- Joins a servo motor's power receptacle to its housing and shelters the leads between them.
- Datum: bare flat seat on the housing, Z up, Y to the rear, origin at the box's centre.
- Housing: seat 55.6 wide; four M3 threads, 45 across by 24 along; five leads rise within a 22 mm circle centred at Y −5; an earth screw at Y +11 stands 5.8 high.
- A 1 mm rubber gasket seals this joint.
- Receptacle on top: flange 38.1 square, M3 screws 29.36 apart; pins end 6.7 mm below the box's top with its gasket fitted.
- Six leads, up to 1.8 mm thick, each need 40 mm of slack inside.
- The box must be earthed through its seat. IP65.
- Height limit 35 mm. 20,000 a year.

The slack sets the height. One upright turn of 6.5 mm radius stores 41 mm of lead and, centred 8.4 mm up, reaches 15.8 mm. With the box 23.5 mm high the pins end at 16.8, so the loops fit beneath them.

A die casting in A380 gives the hollow body, foot and corner bosses in one shot. The body tapers to 39.6 × 38.3 mm at the top, about the size of the receptacle's flange. The throat is 32 mm square, with a boss in each corner for the M3 threads.

Sealing and earthing share the underside. A channel 39 mm wide and 0.8 mm deep squeezes the 1 mm gasket by 20%, while an 8 mm sole on each side bears metal to metal on the housing.

The foot is 55 mm wide and 3.8 mm thick. Flutes in the body let a key reach its screws, and a wedge between each pair stiffens it.

The model, in CadQuery:

```python
"""Power box."""

from math import radians, tan
import cadquery as cq

CORE_DRAFT = 2
STOCK = 0.5  # left on castings for machining
TAP_DRILL = {3: 2.5, 4: 3.3, 5: 4.2, 6: 5}
CLEARANCE = {3: 3.4, 4: 4.5, 5: 5.5}
RECEPTACLE_HOLES = 29.36
GASKET_FITTED = 0.8
THROAT, THROAT_BOSS_D = 32, 8  # the opening under a receptacle
RECEPTACLE_THREAD, RECEPTACLE_DRILL = 8, 10
BOX_W, BOX_L, BOX_H, BOX_CORNER = 41, 40, 23.5, 3
BOX_FOOT_W, BOX_FOOT_T = 55, 3.8
BOX_CHANNEL = 39
BOX_SCREWS_X, BOX_SCREWS_Y = 45, 24
BOX_FLUTE_D = 6.6
BOX_WEDGE_W, BOX_WEDGE_H = 12, 8
UP = (True, True, False)


def lean(depth, angle):
    return depth * tan(radians(angle))


def corners(width, length):
    return [(x * width / 2, y * length / 2) for x, y in ((1, 1), (-1, 1), (-1, -1), (1, -1))]


def rounded_rect(width, length, radius):
    return cq.Sketch().rect(width, length).vertices().fillet(radius)


def tapped_holes(points, z, size, thread, drilled):
    """Tapped holes down from each point."""
    top = cq.Workplane("XY", origin=(0, 0, z)).pushPoints(points)
    threads = top.circle(size / 2).extrude(-thread)
    drills = (
        cq.Workplane("XY", origin=(0, 0, z))
        .pushPoints(points)
        .circle(TAP_DRILL[size] / 2)
        .extrude(-drilled)
    )
    return threads.union(drills)


def throat_outline(grow=0):
    """The opening under a receptacle, with a boss for a screw in each corner."""
    boss = THROAT_BOSS_D + 4 - 2 * grow
    return (
        cq.Sketch()
        .rect(THROAT + 2 * grow, THROAT + 2 * grow)
        .push(corners(RECEPTACLE_HOLES + 4, RECEPTACLE_HOLES + 4))
        .rect(boss, boss, mode="s")
        .reset()
        .vertices("not (>X or <X or >Y or <Y)")
        .fillet(THROAT_BOSS_D / 2 - grow)
        .reset()
        .vertices(">X or <X or >Y or <Y")
        .fillet(1.2 + grow)
        .reset()
    )


def throat_core():
    """The core widens towards the foot by its draft."""
    depth = BOX_H + 2 * STOCK
    mouth = throat_outline(lean(depth, CORE_DRAFT)).moved(cq.Location(cq.Vector(0, 0, -depth)))
    return (
        cq.Workplane("XY", origin=(0, 0, BOX_H + STOCK))
        .placeSketch(throat_outline(), mouth)
        .loft(ruled=True)
    )


def box_casting():
    """Z is up, Y along the motor."""
    body = (
        cq.Workplane("XY", origin=(0, 0, BOX_FOOT_T))
        .placeSketch(rounded_rect(BOX_W, BOX_L - 2 * lean(BOX_FOOT_T + STOCK, CORE_DRAFT), BOX_CORNER))
        .extrude(BOX_H - BOX_FOOT_T + STOCK, taper=CORE_DRAFT)
    )
    # Flutes let the key reach the foot's screws
    flute = cq.Solid.makeCone(BOX_FLUTE_D / 2, BOX_FLUTE_D / 2 + lean(BOX_H, CORE_DRAFT), BOX_H)
    flutes = (
        cq.Workplane("XY", origin=(0, 0, BOX_FOOT_T))
        .pushPoints(corners(BOX_SCREWS_X, BOX_SCREWS_Y))
        .eachpoint(lambda loc: flute.moved(loc), True)
    )
    foot = (
        cq.Workplane("XY", origin=(0, 0, -STOCK))
        .placeSketch(rounded_rect(BOX_FOOT_W, BOX_L, BOX_CORNER))
        .extrude(BOX_FOOT_T + STOCK, taper=CORE_DRAFT)
    )
    # A wedge between the screws stiffens each side of the foot
    wedge = (
        cq.Workplane("XY", origin=(0, 0, BOX_FOOT_T))
        .rect(BOX_FOOT_W - 5, BOX_WEDGE_W)
        .workplane(offset=BOX_WEDGE_H)
        .rect(BOX_W - 2, BOX_WEDGE_W - 1)
        .loft()
    )
    return body.cut(flutes).union(foot).union(wedge).cut(throat_core())


screw_holes = (
    cq.Workplane("XY")
    .pushPoints(corners(BOX_SCREWS_X, BOX_SCREWS_Y))
    .circle(CLEARANCE[3] / 2)
    .extrude(BOX_H)
)

box = (
    box_casting()
    .intersect(cq.Workplane("XY").box(2 * BOX_FOOT_W, 2 * BOX_L, BOX_H, centered=UP))
    # The bare soles bear on the housing's bare seat and earth the box; the channel between them sets the gasket's squeeze
    .cut(cq.Workplane("XY").box(BOX_CHANNEL, BOX_L + 2, GASKET_FITTED, centered=UP))
    .cut(screw_holes)
    .cut(tapped_holes(corners(RECEPTACLE_HOLES, RECEPTACLE_HOLES), BOX_H, 3, RECEPTACLE_THREAD, RECEPTACLE_DRILL))
)

result = box
```
